- Where a robot arm's Ø64 tube enters a wider neck, a step is left. This piece covers it and keeps a rubber band from creeping off the neck.
- Datum: the neck's end face, with z along the tube away from the neck.
- Neck: Ø71 outside. The band on it is about 2.4 mm thick and ends at the face.
- Tube: Ø64, with a groove Ø63 from z = 0 to 2.9 mm.
- The tube has such a groove near both ends, and the covers go on before it enters its necks.
- No load beyond the band's light push and knocks from hands.
- Dry indoor use, seen at close range.
- Four such places on each arm, 200 arms a year.

A closed ring that reached into the groove couldn't slide over the tube, so each cover is two half rings, 1,600 pieces a year. That number and the plain shape suit a simple mould in ABS, which also bonds well.

The bore is Ø63.3, narrowing to Ø63.2 for draft. It enters the groove by about 0.35 mm a side, enough to place the half while adhesive holds it. At 2.6 mm high it has 0.3 mm of room in the groove, and the halves stop 0.3 mm short of each other, so neither tolerance forces them off the tube.

The flat face lies against the neck and reaches Ø75, nearly level with the band, so the band has a wall to stop against. From a 1 mm rim the outside slopes down to Ø65 at the tube. This leaves only a 0.5 mm step that could catch a sleeve, and no undercut in the mould.

The part in build123d (millimetres):

```python
"""Collar. Half a ring, bonded into the tube's groove."""

from types import SimpleNamespace
from build123d import *

BAND_T = 2
NARROW = SimpleNamespace(branch=76, neck=71, spigot=64, way=56)
GROOVE_D = 63
COLLAR_H, COLLAR_RIM, COLLAR_PLAY = 2.6, 1, 0.3


def contour(outside, inside=()):
    """The closed half section of a turned piece. Corners are (diameter, z) or (diameter, z, chamfer), both lists from the +z end."""
    corners = [*outside, *reversed(inside or [(0, outside[0][1]), (0, outside[-1][1])])]
    points = []
    for k, (d, z, *edge) in enumerate(corners):
        here = Vector(d / 2, z)
        near = [Vector(c[0] / 2, c[1]) for c in (corners[k - 1], corners[(k + 1) % len(corners)])]
        points += [here + (p - here).normalized() * edge[0] for p in near] if edge else [here]
    return [(p.X, p.Y) for p in points]


def section(outside, inside=()):
    with BuildSketch(Plane.XZ) as sketch:
        with BuildLine():
            Polyline(contour(outside, inside), close=True)
        make_face()
    return sketch.sketch


rim, bore = NARROW.neck + 2 * BAND_T, GROOVE_D + COLLAR_PLAY
with BuildPart() as half:
    revolve(section([(NARROW.spigot + 1, COLLAR_H), (rim, COLLAR_RIM), (rim, 0)], [(bore - 0.1, COLLAR_H), (bore, 0)]), Axis.Z)
    split(bisect_by=Plane.YZ.offset(COLLAR_PLAY / 2))

result = half.part
```
